Behind the front panel of a cleaning robot, one upright part has to carry the lidar's shelf, a cooling fan, the panel's upper bracket and a floor camera. With x from the centreline, y rearward from mid-length and z from the floor, it stands on a deck at z 182 with M6 threads at x ±50 and ±130, y -169, and its rear face meets a shelf's flange at y -187, with M5 threads at x ±45, z 344. In front it takes the lidar shelf by M5 screws at x ±46, z 249, the panel bracket by M5 at x ±30, z 462, the camera by M4 at x ±14, z 560, and a 60 mm fan centred on z 400 with M4 screws at (25, 425) and (-25, 375). Pulling the panel off puts 100 N forward at z 512. The inside is dry and dusty, and the yearly need is 2,000.

Everything mounts on one plane, so a flat plate with a bent foot is enough: 3 mm S235, laser-cut, bent once and powder coated. The foot turns rearward over the deck's threads, leaving the front face free.

The panel's pull sets the thickness. Above the shelf's screws the arm is 512 - 344 = 168 mm, so the moment is 16.8 N m. The plate is 184 mm wide there, less two 5.5 mm holes, and sees about 65 MPa. At the fan's 56 mm opening 128 mm of width is left, but the arm is only 112 mm, which gives 58 MPa.

Above the fan the plate narrows toward the camera, where little load remains. Near the foot it widens to x ±231.

Brackets and fan are screwed on from the front. Their holes take clinch nuts, so nobody has to hold a nut behind. The shelf's and the deck's screws need only clearance holes.

The part in FreeCAD (millimetres):

```python
"""Front mast."""

import math

import FreeCAD as App
import Part
from FreeCAD import Vector

SIDES = (1, -1)
CLEAR = {3: 3.4, 4: 4.5, 5: 5.5, 6: 6.6, 8: 9}  # clearance holes, ISO 273 medium
CLINCH_HOLE = {4: 5.4, 5: 6.4}  # for self-clinching nuts, where the sheet is thinner than the screw
DECK_Z = 182
FRAME_T = 3
FRONT_MAST_Y = -190


def spot(axis, at, p):
    """A point from its place along an axis and its two other coordinates, in the order x, y, z."""
    return Vector(*{"x": (at, p[0], p[1]), "y": (p[0], at, p[1]), "z": (p[0], p[1], at)}[axis])


def outline(axis, at, corners):
    """A closed wire square to an axis. A corner's third number is its radius."""
    points, stops = [spot(axis, at, c) for c in corners], []
    for k, (p, c) in enumerate(zip(points, corners)):
        if len(c) < 3 or not c[2]:
            stops.append((p, None, p))
            continue
        back, on = (points[k - 1] - p).normalize(), (points[(k + 1) % len(points)] - p).normalize()
        half = math.acos(back.dot(on)) / 2
        reach = c[2] / math.tan(half)
        mid = p + (back + on).normalize() * (c[2] / math.sin(half) - c[2])
        stops.append((p + back * reach, mid, p + on * reach))
    edges = []
    for (a, mid, b), following in zip(stops, stops[1:] + stops[:1]):
        if mid is not None:
            edges.append(Part.Arc(a, mid, b).toShape())
        if (following[0] - b).Length > 1e-6:
            edges.append(Part.LineSegment(b, following[0]).toShape())
    return Part.Wire(edges)


def both(half):
    """A symmetric outline from its half on the plus side."""
    return half + [(-c[0], *c[1:]) for c in half[::-1]]


def pad(axis, a, b, corners):
    """Feature: an outline extruded along an axis from a to b."""
    return Part.Face(outline(axis, a, corners)).extrude(spot(axis, b - a, (0, 0)))


def holes(axis, a, b, d, spots):
    """Feature: a pattern of holes along an axis from a to b."""
    return [Part.makeCylinder(d / 2, b - a, spot(axis, a, p), spot(axis, 1, (0, 0))) for p in spots]


def bend(axis, a, b, corner, legs, t):
    """Feature: a square bend of inside radius t along an axis. corner is its outer corner, legs the ways that the plates leave it; they start 2 t from it."""
    (u, v), (su, sv) = corner, legs
    at = lambda r, angle: spot(axis, a, (u + su * (2 * t - r * math.cos(angle)), v + sv * (2 * t - r * math.sin(angle))))
    outer, inner = ([at(r, k * math.pi / 4) for k in range(3)] for r in (2 * t, t))
    section = Part.Wire([
        Part.Arc(*outer).toShape(),
        Part.LineSegment(outer[2], inner[2]).toShape(),
        Part.Arc(*inner[::-1]).toShape(),
        Part.LineSegment(inner[0], outer[0]).toShape(),
    ])
    return Part.Face(section).extrude(spot(axis, b - a, (0, 0)))


FRONT_MAST_BOLTS = [(x, -169) for x in (-130, -50, 50, 130)]
SHELF_BOLT_Z = 344
SHELF_FRONT_BOLT = 45
LIDAR_SHELF_BOLT, PANEL_BRIDGE_BOLT, CAMERA_BOLT = (46, 249), (30, 462), (14, 560)
FAN_Z = 400


def mirrored(spots):
    return [(s * u, v) for s in SIDES for u, v in spots]


def pair(at, du=0, dv=0):
    return [(at[0] + s * du, at[1] + s * dv) for s in SIDES]


t, y = FRAME_T, FRONT_MAST_Y
mast = pad("y", y, y + t, both([(150, DECK_Z + 2 * t), (150, 190), (231, 190, 3), (231, 238, 12), (92, 290, 30), (92, 530, 30), (36, 578, 10)]))
mast = mast.fuse(bend("x", -150, 150, (y, DECK_Z), (1, 1), t))
mast = mast.fuse(pad("z", DECK_Z, DECK_Z + t, [(-150, y + 2 * t), (-150, -157, 5), (150, -157, 5), (150, y + 2 * t)]))
mast = mast.removeSplitter()

cutters = holes("z", 180, 186, CLEAR[6], FRONT_MAST_BOLTS)
for d, spots in {
    CLINCH_HOLE[5]: mirrored([LIDAR_SHELF_BOLT, PANEL_BRIDGE_BOLT]),
    CLINCH_HOLE[4]: mirrored([CAMERA_BOLT]) + [(s * 25, FAN_Z + s * 25) for s in SIDES],
    CLEAR[5]: pair((0, SHELF_BOLT_Z), SHELF_FRONT_BOLT),
    56: [(0, FAN_Z)],
}.items():
    cutters += holes("y", y - 1, y + 4, d, spots)

result = mast.cut(cutters)
Part.show(result)
```
